Inside each pole of a vacuum breaker, current must pass from a moving contact stem to a fixed outlet. Heights are from the outlet's seat, the rest from the pole's axis.

- 630 A continuous, 20 kA for 1 s.
- The seat is 30 mm wide and runs from 21 to 45 mm in front of the axis. It has an M8 thread at 30 mm, tightened from above with an 18 mm washer.
- The stem ends on the axis, 35 mm up, and moves down 9 mm. An M10 stud clamps the strap under it.
- The stud's 16 mm shank continues down past the seat. At its top, washers 25 mm across and 6.5 mm high press on the strap from below.
- The chamber is 89.6 mm across. A well lets the strap sink up to 8 mm below the seat.
- 10,000 operations with little resistance to the drive.
- 4,500 a year.

A solid copper bar of this section would fight the drive and crack. Eighty loose foils of 0.1 mm bend 80² = 6,400 times more easily than one bar of 8 mm. They are welded solid only at the two ends, which are silvered for the joints.

The strap is a lying U, 56 mm wide, with its loop to the rear. The stud's shank passes the lower leg through an 18 mm window, the narrowest section: (56 - 18) x 8 = 304 mm². That is 2.1 A/mm² at 630 A. At 20 kA it is 66 A/mm², which heats it by less than 30 K in 1 s.

The legs are 19 mm apart. With the contact open, the washers still clear the lower leg by 19 - 6.5 - 9 = 3.5 mm.

The lower leg ends 41 mm in front of the axis. Its square corners would reach 49.6 mm out in a chamber of 44.8 mm radius, so 14 mm is cut off each. The upper leg stops at 16 mm, which leaves the seat's bolt free from above.

The model, in CadQuery:

```python
"""Flexible strap. Copper foils, welded solid and silvered at both ends; 304 mm2 pass the rod's window. It lies on the outlet's seat at z = 0."""

import cadquery as cq

OUTLET_Z = 455
STRAP_BOLT = 30
STEM_LOW = 490
STUD_THREAD = (10, 25)
STRAP_W = 56
STRAP_T = 8
STRAP_H = STEM_LOW - OUTLET_Z
STRAP_ENDS, STRAP_LOOP, STRAP_BEND, STRAP_WINDOW, STRAP_CORNER = (-41, -16), 28.5, 9, 18, 14  # ends: y of the lower and the upper leg
PINCH_BOLT = 8
CLEAR = {3: 3.4, 4: 4.5, 5: 5.5, 6: 6.6, 8: 9, 10: 11, 12: 13}  # clearance holes


def bore(d, z0, z1, y=0):
    return cq.Workplane("XY", origin=(0, y, z0)).circle(d / 2).extrude(z1 - z0)


inside, outside = STRAP_LOOP - STRAP_T / 2, STRAP_LOOP + STRAP_T / 2
r_in, r_out = STRAP_BEND, STRAP_BEND + STRAP_T

result = (
    cq.Workplane("YZ")
    .moveTo(STRAP_ENDS[0], 0)
    .lineTo(outside - r_out, 0)
    .tangentArcPoint((r_out, r_out))
    .lineTo(outside, STRAP_H - r_out)
    .tangentArcPoint((-r_out, r_out))
    .lineTo(STRAP_ENDS[1], STRAP_H)
    .lineTo(STRAP_ENDS[1], STRAP_H - STRAP_T)
    .lineTo(inside - r_in, STRAP_H - STRAP_T)
    .tangentArcPoint((r_in, -r_in))
    .lineTo(inside, STRAP_T + r_in)
    .tangentArcPoint((-r_in, -r_in))
    .lineTo(STRAP_ENDS[0], STRAP_T)
    .close()
    .extrude(STRAP_W / 2, both=True)
    .edges("|Z and <Y")
    .chamfer(STRAP_CORNER)
    .cut(bore(STRAP_WINDOW, 0, STRAP_T))
    .cut(bore(STUD_THREAD[0] + 0.5, STRAP_H - STRAP_T, STRAP_H))
    .cut(bore(CLEAR[PINCH_BOLT], 0, STRAP_T, y=-STRAP_BOLT))
)
```
